- This gear drives a servo's output gear and carries the highest tooth load in the train.
- Datum: top of the gear below, on the same pin, z 0. The pin is 1.0 mm, hardened, entering from below.
- Input pinion: 16 teeth, module 0.18, 25°, shift 0.4, tip 3.38 mm, z −0.2 to 1.5; reduction 2:1.
- Output gear: 30 teeth, module 0.2, 25°, tip 6.52 mm, z 1.5 to 4.5; reduction 30:12.
- Both mates at 4.35 mm centres on one axis.
- Housing: 6.16 mm across to z 1.6, then 3.12 mm to a ceiling at z 4.6. End play 0.1 mm.
- At stall: 0.24 N m in, 199 N on the output teeth. Unloaded: 420 rpm.
- Grease-lubricated; 5,000 a year.

The 199 N tooth load sets the shape. The 12-tooth pinion works over the output gear's full 3.0 mm face, about 66 N per millimetre. On flanks this small that is about 2,350 MPa of contact stress, near the static limit of case-hardened 16MnCr5, so stalls must be short.

A shift of 0.5 thickens the pinion's teeth and leaves 0.54 mm of rim over the bore, about 1.3 tooth depths. The bore is 1.01 mm, only 0.01 mm over the pin, because play here reaches the steering almost undivided.

The 32-tooth wheel is 1.3 mm wide and stops 0.2 mm under the output gear. It rests directly on the gear below, and the pinion's top at z 4.5 leaves the end play.

The pinion grows straight out of the wheel, where a hob has no run-out. So both are moulded as one from steel powder, then reamed and hardened.

The part in CadQuery (millimetres):

```python
"""Fourth gear."""

import math
import cadquery as cq

TIP_CLEARANCE, ROOT_ROUND = 0.2, 0.3  # in modules
# third gear to fourth
WHEEL_MESH = dict(module=0.18, pressure=25, pinion=16, wheel=32, shift=0.4, pinion_d=3.38, wheel_d=5.99, face=1.3, backlash=0.015)
# fourth gear to output
PINION_MESH = dict(module=0.2, pressure=25, pinion=12, wheel=30, shift=0.5, pinion_d=2.96, wheel_d=6.52, face=3.0, backlash=0.01)
WHEEL_GAP = 0.2
CLOSE_PLAY = 0.01
MAIN_PIN_REACH = 4.35  # from the output axis
MAIN_PIN_D = 1.0
LEAD_IN = 0.15


def involute(angle):
    return math.tan(angle) - angle


def teeth(plane, mesh, count, shift, tip_r, root_r):
    """An involute spur gear with round roots and a tooth on +X."""
    module, pressure = mesh["module"], math.radians(mesh["pressure"])
    pitch_r = module * count / 2
    base_r = pitch_r * math.cos(pressure)
    thickness = module * (math.pi / 2 + 2 * shift * math.tan(pressure)) - mesh["backlash"] / 2

    def flank(r, tooth, side):
        half = thickness / (2 * pitch_r) + involute(pressure) - involute(math.acos(min(1, base_r / r)))
        angle = 2 * math.pi * tooth / count + side * half
        return (r * math.cos(angle), r * math.sin(angle))

    start_r = max(base_r, root_r + ROOT_ROUND * module)
    radii = [start_r + (tip_r - start_r) * share for share in (0, 0.1, 0.3, 0.6, 1)]
    outline = plane.moveTo(*flank(start_r, 0, -1))
    for k in range(count):
        outline = (
            outline.spline([flank(r, k, -1) for r in radii[1:]], includeCurrent=True)
            .lineTo(*flank(tip_r, k, 1))
            .spline([flank(r, k, 1) for r in radii[-2::-1]], includeCurrent=True)
            .threePointArc(flank(root_r, k + 0.5, 0), flank(start_r, (k + 1) % count, -1))
        )
    return outline.close()


def pinion_teeth(plane, mesh):
    root_r = MAIN_PIN_REACH - mesh["wheel_d"] / 2 - TIP_CLEARANCE * mesh["module"]
    return teeth(plane, mesh, mesh["pinion"], mesh["shift"], mesh["pinion_d"] / 2, root_r)


def wheel_teeth(plane, mesh):
    """The wheel's shift takes up what the pinion's leaves of the centre distance."""
    pressure, mean_count = math.radians(mesh["pressure"]), (mesh["pinion"] + mesh["wheel"]) / 2
    working = math.acos(mesh["module"] * mean_count * math.cos(pressure) / MAIN_PIN_REACH)
    shift = (involute(working) - involute(pressure)) * mean_count / math.tan(pressure) - mesh["shift"]
    root_r = MAIN_PIN_REACH - mesh["pinion_d"] / 2 - TIP_CLEARANCE * mesh["module"]
    return teeth(plane, mesh, mesh["wheel"], shift, mesh["wheel_d"] / 2, root_r)


bore = MAIN_PIN_D + CLOSE_PLAY
wheel_top = WHEEL_MESH["face"]

wheel = wheel_teeth(cq.Workplane("XY"), WHEEL_MESH).extrude(wheel_top)
pinion = pinion_teeth(cq.Workplane("XY", origin=(0, 0, wheel_top)), PINION_MESH).extrude(WHEEL_GAP + PINION_MESH["face"])

# the pin enters from below
result = (
    wheel.union(pinion)
    .faces("<Z")
    .workplane(origin=(0, 0, 0))
    .cskHole(bore, bore + 2 * LEAD_IN, 90)
)
```
